- Covers the motor, screw and cable loop that move an X-ray detector up and down.
- Datum: the front face of a flat back panel, at the middle of its lower edge. The panel is 338 mm wide and 650 mm high, its upper corners rounded by 52 mm. The hood closes against it all round, except below, and is bonded to it.
- Inside, the drive reaches 604 mm up and 160 mm to one side. Cables swing up to 217 mm forward. A blind's case, 32 mm deep, reaches 642 mm up against the panel, between 54 and 103 mm from the middle.
- The detector's own cover rises 78 mm above the datum from 107 mm forward on, and ends 119 mm from the middle on the side away from the drive; stay clear of it.
- The hood moves near staff and patient, carries no load, and is wiped daily.
- 300 a year.

The hood is one deep shell that opens towards the back panel, which suits vacuum forming: one tool and no seam on the visible side. The wall is drawn 3 mm thick. Forming so deep a shell stretches the sheet to about 2.8 times its area, which would leave a 3 mm sheet only 1 mm thick on average. So the sheet is 8 mm flame-retardant ABS, which ends at nearly 3 mm on average, and is painted afterwards.

The forming direction is straight off the panel, so the sides close in by 2° and the top falls by nearly 3° towards the front. The front leans back as it rises, about 264 mm forward at its lower edge, and turns into the top with a 185 mm radius. The front edges are rounded by 52 mm, to match the panel's corners and spare anyone who meets them.

The front is cut away below 80 mm and beyond 99 mm forward, which leaves 2 mm above the detector's cover and 8 mm or more behind it. On the side away from the drive the hood reaches past the cover, and is open below there over a width of about 45 mm. A U-shaped recess, 160 mm wide and 8 mm deep, runs up the front.

CAD program (CadQuery, mm):

```python
"""Hood. The brief's datum lies at x = -146, y = -372, z = 595; forward is +y and up is +z."""

import math
import cadquery as cq

SKIN = 3
HOOD_X = -146
HOOD_HALF = 170
HOOD_BACK = -375
HOOD_LOW = 595
HOOD_TOP = 1245
SCOOP_WIDTH, SCOOP_LOW, SCOOP_DEPTH = 160, 950, 8  # the U-shaped recess in the hood's front
DETECTOR_HALF = 270
DETECTOR_TOP = 673


def outline(workplane, *corners, inset=0):
    """A closed outline through corners (u, v), moved inward by inset."""
    wire = workplane.polyline(corners).close()
    return wire.offset2D(-inset, "intersection") if inset else wire


X = cq.Vector(1, 0, 0)


def hood_body(inset=0):
    rim, foot, crown = HOOD_BACK - 20, cq.Vector(HOOD_X, -100, HOOD_LOW - 30), cq.Vector(HOOD_X, -150, HOOD_TOP - 10)
    side = (
        outline(
            cq.Workplane("YZ", origin=(-500, 0, 0)),
            (rim - 20, HOOD_LOW - 60), (foot.y, foot.z), (crown.y, crown.z), (rim - 20, HOOD_TOP + 2),
            inset=inset,
        )
        .extrude(1000)
        .edges(cq.selectors.NearestToPointSelector((0, crown.y, crown.z)))
        .fillet(185 - inset)
    )
    plan = outline(
        cq.Workplane("XY"),
        (HOOD_X - HOOD_HALF, rim), (HOOD_X + HOOD_HALF, rim), (HOOD_X + HOOD_HALF - 14, 0), (HOOD_X - HOOD_HALF + 14, 0),
        inset=inset,
    ).extrude(1400)

    # the front's plane, facing into the hood
    front, grow = cq.Plane(origin=foot, xDir=X, normal=X.cross(crown - foot)), 1 + math.sqrt(2) * inset
    half = SCOOP_WIDTH / 2 + grow
    scoop = (
        cq.Workplane(front)
        .workplane(offset=-1)
        .center(0, SCOOP_LOW - foot.z + 2 * SCOOP_WIDTH)
        .slot2D(4 * SCOOP_WIDTH + 2 * grow, 2 * half, 90)
        .extrude(1 + SCOOP_DEPTH + inset, taper=45)
        .faces(cq.selectors.DirectionMinMaxSelector(front.zDir, True))
        .edges()
        .fillet(8 + inset)
    )

    return (
        side.intersect(plan)
        .edges()
        .filter(
            lambda e: abs(e.Center().x - HOOD_X) > 100
            and e.Center().y > rim + inset + 1
            and e.Center().z > HOOD_LOW
        )
        .fillet(52 - inset)
        .cut(scoop)
    )


HOOD_NOTCH = (-DETECTOR_HALF - 3, DETECTOR_TOP + 2)  # the hood stands clear of the detector's cover beyond this y, below this z

keep = cq.Workplane("XY", origin=(-500, HOOD_BACK + SKIN + 0.1, HOOD_LOW)).box(1000, 500, 800, centered=False)
notch = cq.Workplane("XY", origin=(-500, HOOD_NOTCH[0], 0)).box(1000, 400, HOOD_NOTCH[1], centered=False)

result = hood_body().intersect(keep).cut(hood_body(SKIN)).cut(notch)
```
